Each coil side in a segmented 220 V motor stator must be insulated from the iron and from the coil beside it. One piece does this for one side of a tooth.

- Measured from the motor's axis along the tooth: shoe's back at 21.9 mm, slot floor at 32.7 mm. Tooth 6.6 mm wide; iron corners R0.3.
- The neighbouring segment begins at a plane through the axis, 15° from the tooth's centre line. Nothing may cross it.
- Stack 54 mm long. Beyond each end, a plastic saddle as wide as the tooth stands 3.1 mm high.
- 32 turns of 0.9 mm wire are wound on the open tooth, after this part is in.
- 130 °C, then potted in epoxy.
- 720,000 pieces a year.

The slot has little space to spare for insulation, so the liner is thin film: 0.2 mm PET, cut on a steel-rule die and folded hot over a form. It follows the shoe, the tooth's flank and the slot floor. Its outer folds are R0.4, so they clear the R0.3 corners of the iron.

The long flap stays open during winding and is then folded over the coil. It laps the short leg at the shoe by about 2.4 mm, so no gap faces the next coil. The flap lies 0.03 mm inside the segment's boundary. With the neighbour's own flap, two films part the coils.

The length is 59 mm. That leaves 2.5 mm at each end alongside the plastic saddle, so wire leaving the slot never lies against the stack's edge. The section is constant along its length, so the same piece serves the tooth's other side when turned end over end.

The model, in build123d:

```python
"""Slot liner. Lies on the tooth's +y side, and on the other when turned end over end; z = 0 is its middle."""

from math import cos, radians, sin, tan
from build123d import *

TEETH = 12
HALF_PITCH = 180 / TEETH
SHEET = 0.5
SHEETS = 108
STACK_L = SHEET * SHEETS
TOOTH_W = 6.6
SHOE_BACK = 21.9
SLOT_FLOOR = 32.7
LINER_T, LINER_CUFF, LINER_LAP, LINER_PLAY = 0.2, 2.5, 2.5, 0.03
LINER_L = STACK_L + 2 * LINER_CUFF
COIL_IN = SHOE_BACK + LINER_T


def lean(depth, angle):
    return depth * tan(radians(angle))


def polar(radius, angle):
    return radius * cos(radians(angle)), radius * sin(radians(angle))


def outline(corners, plane=Plane.XY):
    """A face through corners (x, y) or (x, y, radius)."""
    with BuildSketch(plane) as sketch:
        with BuildLine():
            Polyline(*[c[:2] for c in corners], close=True)
        make_face()
        for x, y, radius in (c for c in corners if len(c) == 3):
            fillet(sketch.vertices().sort_by_distance((x, y, 0))[0], radius)
    return sketch.sketch


def off_joint(x, gap):
    """The point at x that lies gap inside the segment's share of the circle, on the +y side."""
    return x, lean(x, HALF_PITCH) - gap / cos(radians(HALF_PITCH))


def liner_corners(inset):
    """The liner's section, inset from its outer face: lap, shoe, tooth, slot floor, and the flap that is folded over the wound coil."""
    radius, under_flap = 2 * LINER_T - inset, 2 * LINER_PLAY + LINER_T + inset
    along = lambda x, gap: Vector(off_joint(x, gap)) + Vector(polar(lean(inset, HALF_PITCH), HALF_PITCH))
    return [tuple(along(SHOE_BACK + LINER_LAP, under_flap))[:2], (*off_joint(SHOE_BACK + inset, under_flap), radius), (SHOE_BACK + inset, TOOTH_W / 2 + inset, radius),
            (SLOT_FLOOR - inset, TOOTH_W / 2 + inset, radius), (*off_joint(SLOT_FLOOR - inset, LINER_PLAY + inset), radius), tuple(along(COIL_IN, LINER_PLAY + inset))[:2]]


with BuildPart() as liner:
    extrude(outline(liner_corners(0) + liner_corners(LINER_T)[::-1]), LINER_L / 2, both=True)

result = liner.part
```
